- One of two side columns of a serving robot; it carries tray ends and half the arch with the head. It leans back 8 degrees.
- Datum: its inner face, 202 mm from the robot's middle, on the column's centre line. Lengths run along the column from floor level.
- Foot: a tongue, 60 mm wide, 5 to 25 mm outboard of the datum. M5 screws come through it at 218 and 365 mm, 23 mm to each side; one M4 comes from the front at 255 mm, 11 mm outboard. The foot's bar lies below, and leaves the column room from 205 mm up.
- Arch: M5 at 983 mm, ±23 mm, and at 963 mm, centred. Its covers begin just above 1,015 mm, where the column ends.
- Tray brackets, level: a 24 × 6 mm tongue and three M4 screws, at (±14.5, −7) and (0, 8) from its middle; 279, 398, 457, 495, 606, 636, 709 and 814 mm above the floor.
- Outer cover: 29 mm outboard. Its hooks catch 14 mm inward from there, 39 mm from the centre line, with 0.9 mm barbs; their tips reach 18.4 mm inward.
- Cables run inside.
- Load: 50 N to the rear, 1,310 mm up.
- 2,000 a year.

Everything that repeats along this column suits an extrusion: an open channel in 6063-T6, 88 mm deep and 29 mm wide. Its open side faces outward, so foot, arch and cables go in there and the cover closes it. A groove along the inside of each flange catches the cover's hooks at any height, with no machining.

The walls are 5 mm, which gives the M5 screws one diameter of thread straight in the metal. As a free cantilever above the foot, the column takes 50 N × 0.95 m = 47 N m to the rear. At a tray slot that bends it with about 3.3 MPa. Sideways, its weak way, the same moment would give about 25 MPa, still far below yield.

After sawing to 810 mm, the slots and threads are cut from the inner face, and one countersunk hole from the front. Each tray pattern is turned by 8 degrees against the column, so that the trays lie level although the column leans. Powder coating finishes the visible faces.

The model, in FreeCAD:

```python
"""Right upright, drawn without its lean: z runs along the column from floor level, and the front faces -y. x = 0 is the robot's middle, so the inner face, the datum, lies at x = -202."""

import math
import FreeCAD as App
import Part
from FreeCAD import Vector


def cos(degrees):
    return math.cos(math.radians(degrees))


WIDTH = 493
WALL = 3
CLEAR = {3: 3.4, 4: 4.5, 5: 5.5, 6: 6.6}  # clearance holes, ISO 273 medium
HOOK_L = 14
FLARE = 12.5  # on each side, the robot's base is so much wider at its foot than at its top
BASE_X = WIDTH / 2 - FLARE
LEAN = 8
UPRIGHT_X, UPRIGHT_D, UPRIGHT_WALL, UPRIGHT_FROM, UPRIGHT_TO = 202, 88, 5, 205, 1015
UPRIGHT_OUT, UPRIGHT_BACK, CHANNEL = BASE_X - WALL, UPRIGHT_X + UPRIGHT_WALL, UPRIGHT_D / 2 - UPRIGHT_WALL
BEVEL_X, BEVEL_Y, GROOVE_W, GROOVE_D = 5, 4, 5, 1.5
STATIONS = (279, 398, 457, 495, 606, 636, 709, 814)  # heights above the floor
SLOT_W, SLOT_H, STATION_HOLES = 24, 6, [(-14.5, -7), (14.5, -7), (0, 8)]
FOOT_HOLES = [(s * 23, z) for z in (218, 365) for s in (-1, 1)]
BEAM_HOLES = [(-23, 983), (23, 983), (0, 963)]
FRONT_SCREW_X, FRONT_SCREW_Z = 213, 255


def upright_section():
    """An open channel, in the uprights' frame; the side cover's hooks catch in its two grooves."""
    lip, face = UPRIGHT_OUT - HOOK_L, UPRIGHT_D / 2
    half = [(UPRIGHT_BACK, CHANNEL), (lip - GROOVE_W, CHANNEL), (lip - GROOVE_W, CHANNEL + GROOVE_D), (lip, CHANNEL + GROOVE_D), (lip, CHANNEL),
            (UPRIGHT_OUT - 1, CHANNEL), (UPRIGHT_OUT, CHANNEL + 0.6), (UPRIGHT_OUT, face), (UPRIGHT_X + BEVEL_X, face), (UPRIGHT_X, face - BEVEL_Y)]
    return half + [(x, -y) for x, y in reversed(half)]


def station(z):
    """A tray station on the left upright's inner face, in the uprights' frame; its y is level."""
    return App.Placement(Vector(UPRIGHT_X, 0, z / cos(LEAN)), App.Rotation(Vector(1, 0, 0), LEAN))


def slot(width, height, depth):
    """A slot along y, centred on the origin and cut towards +x."""
    r = height / 2
    y = width / 2 - r
    edges = [
        Part.LineSegment(Vector(0, -y, -r), Vector(0, y, -r)).toShape(),
        Part.Arc(Vector(0, y, -r), Vector(0, y + r, 0), Vector(0, y, r)).toShape(),
        Part.LineSegment(Vector(0, y, r), Vector(0, -y, r)).toShape(),
        Part.Arc(Vector(0, -y, r), Vector(0, -y - r, 0), Vector(0, -y, -r)).toShape(),
    ]
    return Part.Face(Part.Wire(edges)).extrude(Vector(depth, 0, 0))


def make_left_upright():
    points = [Vector(x, y, UPRIGHT_FROM) for x, y in upright_section()]
    upright = Part.Face(Part.makePolygon(points + points[:1])).extrude(Vector(0, 0, UPRIGHT_TO - UPRIGHT_FROM))

    cutters = []
    for height in STATIONS:
        tools = [slot(SLOT_W, SLOT_H, UPRIGHT_WALL)]
        for y, z in STATION_HOLES:
            tools.append(Part.makeCylinder(4 / 2, UPRIGHT_WALL, Vector(0, y, z), Vector(1, 0, 0)))  # M4
        matrix = station(height).toMatrix()
        cutters += [tool.transformed(matrix) for tool in tools]
    for y, z in FOOT_HOLES + BEAM_HOLES:
        cutters.append(Part.makeCylinder(5 / 2, UPRIGHT_WALL, Vector(UPRIGHT_X, y, z), Vector(1, 0, 0)))  # M5
    upright = upright.cut(cutters)

    # countersunk front screw, 90 degrees
    front, inward = Vector(FRONT_SCREW_X, -UPRIGHT_D / 2, FRONT_SCREW_Z), Vector(0, 1, 0)
    upright = upright.cut(Part.makeCylinder(CLEAR[4] / 2, UPRIGHT_WALL, front, inward))
    return upright.cut(Part.makeCone(9 / 2, CLEAR[4] / 2, 9 / 2 - CLEAR[4] / 2, front, inward))


result = make_left_upright().mirror(Vector(0, 0, 0), Vector(1, 0, 0))
Part.show(result)
```
